- Leads water from the floor of a cleaning tank to a threaded socket near its end wall.
- Datum: centre of the drain hole, on the floor's inner face. x runs to the end wall, z up.
- Starts flush at the datum, pointing down. Ends horizontally at x = 52.5, z = −54. It is welded at both ends; the 1 mm floor and the socket are bored to suit it.
- Clear bore at least 14 mm.
- A transducer's terminals sweep a 29 mm radius about a vertical axis at x = −6, y = 44. Stay 5 mm outside that circle.
- Detergent bath up to 70 °C, 0.02 bar.
- 4,000 a year.

Stock 18 × 1.5 mm tube in 304 gives a 15 mm bore. The next size down, 16 × 1.5, would leave 13 mm and miss the target. Stainless matches the tank and welds to it directly.

The transducer's axis is 44.4 mm away. Take off 29 mm for the terminals and 9 mm for the tube, and 6.4 mm remains.

One bend does the job, with no mitred joint to weld or to catch dirt. Its radius is 27 mm, 1.5 times the diameter, a common tool size. That leaves straight ends of 27 and 25.5 mm, enough to grip in the bender and to enter the socket squarely.

Pressure is negligible. The 1.5 mm wall is there for the bend and the welds.

The model, in OpenSCAD:

```openscad
// Drain elbow, drawn in the whole machine's coordinates.
// The datum, the drain hole's centre on the floor's inner face, is at (182, 36, 125); the axes point the same way.

$fn = 96;

TANK_DEEP = 200;
RIM_Z = 325;
FLOOR_Z = RIM_Z - TANK_DEEP;
PIPE_D = 18;
PIPE_WALL = 1.5;
PIPE_R = 27;
// outside the circle that the nearest transducer's tags sweep
DRAIN_X = 182;
DRAIN_Y = 36;
DRAIN_Z = 71;
SOCKET_END = 254.5;
SOCKET_L = 26;
SOCKET_SEAT = 6;
SOCKET_X = SOCKET_END - SOCKET_L;

eps = 0.01;

// Solid rod along the drain's path, longer by extra at both ends
module drain_path(d, extra = 0) {
    // Upright leg
    translate([DRAIN_X, DRAIN_Y, DRAIN_Z + PIPE_R - eps])
        cylinder(d = d, h = FLOOR_Z - DRAIN_Z - PIPE_R + eps + extra);

    // Bend
    translate([DRAIN_X + PIPE_R, DRAIN_Y, DRAIN_Z + PIPE_R])
        rotate([90, 0, 0])
            rotate([0, 0, 180])
                rotate_extrude(angle = 90)
                    translate([PIPE_R, 0])
                        circle(d = d);

    // Level leg, into the socket
    translate([DRAIN_X + PIPE_R - eps, DRAIN_Y, DRAIN_Z])
        rotate([0, 90, 0])
            cylinder(d = d, h = SOCKET_X + SOCKET_SEAT - DRAIN_X - PIPE_R + eps + extra);
}

difference() {
    drain_path(PIPE_D);
    drain_path(PIPE_D - 2 * PIPE_WALL, extra = eps);
}
```
